- Job: the lowest part of a service robot's nose. It carries a laser scanner on top and three sonars in front.
- Datum: the floor midway between the wheels; x sideways, y rearward, z up.
- Floor plate below: top at z 114, front edge through (±205, −267), (±176, −319), (±130, −358) and (0, −386). Tapping screws of 3.5 come up through it at (±75, −277) and (±40, −350), 9 deep.
- Flat bulkhead behind, at y −267; leads come through it.
- Scanner: four feet at z 170, M3 screws from below at (±28, −278) and (±20, −348); its lead drops at (0, −296).
- Sonars: M18 with 24 mm nuts, at z 136. One looks ahead from (0, −386); two look 40 degrees outward from (±156, −340).
- Scanner and sonars together weigh under 0.3 kg. Indoors; 20 a year.

A curved shell with seats in three directions, made 20 times a year, suits printing. I use PETG with 3 mm walls, open below and behind so that nuts and leads can be reached. It prints upside down, its flat top on the bed. Laid at 45 degrees it needs a bed of about 310 square, where lengthwise it would need 410; the two sharp ends are blunted for this.

A sonar's nut cannot clamp on a curve, so each sonar gets a flat round seat, 32 across and 7 thick, with an 18.6 hole.

Four bosses, 11 across, run from the floor plate up to the roof. They take the screws in 2.8 pilots 14 deep, and they prop the roof under the scanner.

A groove 8 high and 4 deep runs above the sonars into a shallow bay at each end. The inside steps in behind the groove, so the wall there keeps its 3 mm.

The model, in FreeCAD:

```python
"""Chin.

Drawn from the brief's datum. The result is then moved so that (0, -267) is its x-y origin, and turned 45 degrees anticlockwise, seen from above.
z still counts from the floor and the top is up, so it has to be turned over for printing.
"""

import math
import FreeCAD as App
import Part
from FreeCAD import Vector

UP = Vector(0, 0, 1)
FRONT = Vector(0, -1, 0)
SIDES = (1, -1)
CLEAR = {3: 3.4, 4: 4.5, 5: 5.5, 6: 6.6, 8: 9}  # clearance holes, ISO 273 medium
SEAM = 0.5
PRINT_WALL = 3
PANEL_PLAY = 0.3  # round a sonar's barrel, on the radius: an 18.6 hole for M18
HALF = 205
BASE_FRONT = -267
FLOOR_Z, FLOOR_T, DECK_Z = 110, 4, 300
FLOOR_TOP = FLOOR_Z + FLOOR_T
CHIN_TOP, CHIN_FRONT, CHIN_KINK, CHIN_CHEEK = 170, -386, (130, -358), (176, -319)
CHIN_BOSSES = [(s * x, y) for x, y in ((75, -277), (40, -350)) for s in SIDES]
CHIN_SONAR_Z, CHEEK_SONAR, CHEEK_ANGLE, PAD_D, PAD_T = 136, (156, -340), 40, 32, 7
FASCIA_TOP, FASCIA_GAP, FASCIA_DEEP = 154, 8, 4  # a sunk seam runs over the sonars' fascia, into a bay at each end; the fascia is printed in one with the chin
BAY_AT, BAY_ANGLE, BAY_W, BAY_H, BAY_DEEP = (183, -310), 54, 26, 45, 6
BOSS_D, BOSS_PILOT = 11, 2.8
SCANNER_Y = -306
SCANNER_LEGS = [(s * x, y) for x, y in ((28, 28), (20, -42)) for s in SIDES]
ON_BED = 45  # the part lies across the printer's bed from corner to corner


def sin(a):
    return math.sin(math.radians(a))


def cos(a):
    return math.cos(math.radians(a))


def block(x0, x1, y0, y1, z0, z1):
    return Part.makeBox(x1 - x0, y1 - y0, z1 - z0, Vector(x0, y0, z0))


def rods(points, way, d, length):
    return [Part.makeCylinder(d / 2, length, p, way) for p in points]


def pad(place, w, h, radius, z0, z1):
    """A block with rounded corners, from z0 to z1 along the z of place."""
    box = block(-w / 2, w / 2, -h / 2, h / 2, z0, z1)
    corners = [e for e in box.Edges if e.BoundBox.ZLength > (z1 - z0) / 2]
    return box.makeFillet(radius, corners).transformed(place.toMatrix())


def facing(point, way):
    """An upright place at point that looks along way: x runs level, y up."""
    return App.Placement(point, App.Rotation(UP.cross(way), UP, way, "ZXY"))


def level(points, z):
    return [Vector(x, y, z) for x, y in points]


def chin_plan(z, inset=0):
    """Two cheeks and a flatter front."""
    right = [(HALF - inset * 1.1, BASE_FRONT), (CHIN_CHEEK[0] - inset * 0.8, CHIN_CHEEK[1] + inset * 0.6), (CHIN_KINK[0] - inset * 0.5, CHIN_KINK[1] + inset * 0.9)]
    end, cheek, kink = level(right, z)
    other_end, other_cheek, other_kink = level([(-x, y) for x, y in right], z)
    edges = [
        Part.Arc(other_end, other_cheek, other_kink).toShape(),
        Part.Arc(other_kink, Vector(0, CHIN_FRONT + inset, z), kink).toShape(),
        Part.Arc(kink, cheek, end).toShape(),
        Part.LineSegment(end, other_end).toShape(),
    ]
    return Part.Face(Part.Wire(edges))


CHIN_SONARS = [(Vector(0, CHIN_FRONT - SEAM, CHIN_SONAR_Z), FRONT)] + [(Vector(s * CHEEK_SONAR[0], CHEEK_SONAR[1], CHIN_SONAR_Z), Vector(s * sin(CHEEK_ANGLE), -cos(CHEEK_ANGLE), 0)) for s in SIDES]
SCANNER_SCREWS = [(x, SCANNER_Y + y) for x, y in SCANNER_LEGS]
SCANNER_WAY = (0, SCANNER_Y + 10)


def on_bed(piece):
    tip = HALF * cos(ON_BED) - 1
    turned = piece.translated(Vector(0, -BASE_FRONT, 0)).rotated(Vector(0, 0, 0), UP, ON_BED)
    return turned.common(block(-tip, HALF, -HALF, tip, 0, DECK_Z))  # blunts the two sharp ends


under, bay_z = CHIN_TOP - PRINT_WALL, FASCIA_TOP + FASCIA_GAP - BAY_H / 2
bays = [facing(Vector(s * BAY_AT[0], BAY_AT[1], bay_z), Vector(s * sin(BAY_ANGLE), -cos(BAY_ANGLE), 0)) for s in SIDES]

seam = block(-HALF, HALF, CHIN_FRONT - 1, BAY_AT[1], FASCIA_TOP, FASCIA_TOP + FASCIA_GAP)
seam = seam.cut(chin_plan(FASCIA_TOP, FASCIA_DEEP).extrude(UP * FASCIA_GAP))

part = chin_plan(FLOOR_TOP).extrude(UP * (CHIN_TOP - FLOOR_TOP))
part = part.cut(chin_plan(FLOOR_TOP, PRINT_WALL).extrude(UP * (FASCIA_TOP - PRINT_WALL - FLOOR_TOP)))
part = part.cut(chin_plan(FLOOR_TOP, PRINT_WALL + FASCIA_DEEP).extrude(UP * (under - FLOOR_TOP)))
for bay in bays:
    back = -BAY_DEEP - PRINT_WALL
    part = part.fuse(pad(bay, BAY_W + 2 * PRINT_WALL, BAY_H + 2 * PRINT_WALL, PRINT_WALL, back, back + BAY_DEEP + 1)).removeSplitter()
    part = part.cut(pad(bay, BAY_W, BAY_H, 3, -BAY_DEEP, BAY_DEEP))
part = part.cut(seam)
part = part.fuse(rods(level(CHIN_BOSSES, FLOOR_TOP), UP, BOSS_D, under - FLOOR_TOP)).removeSplitter()
part = part.cut(rods(level(CHIN_BOSSES, FLOOR_TOP), UP, BOSS_PILOT, 14))
# flat seats for the sonars' heads and nuts
part = part.fuse([Part.makeCylinder(PAD_D / 2, PAD_T, p - way * PAD_T, way) for p, way in CHIN_SONARS]).removeSplitter()
part = part.cut([Part.makeCylinder(9 + PANEL_PLAY, 3 * PAD_T, p - way * (1.5 * PAD_T), way) for p, way in CHIN_SONARS])
part = part.cut(rods(level(SCANNER_SCREWS, under), UP, CLEAR[3], PRINT_WALL))
part = part.cut(rods(level([SCANNER_WAY], under), UP, 14, PRINT_WALL))

result = on_bed(part).removeSplitter()
Part.show(result)
```
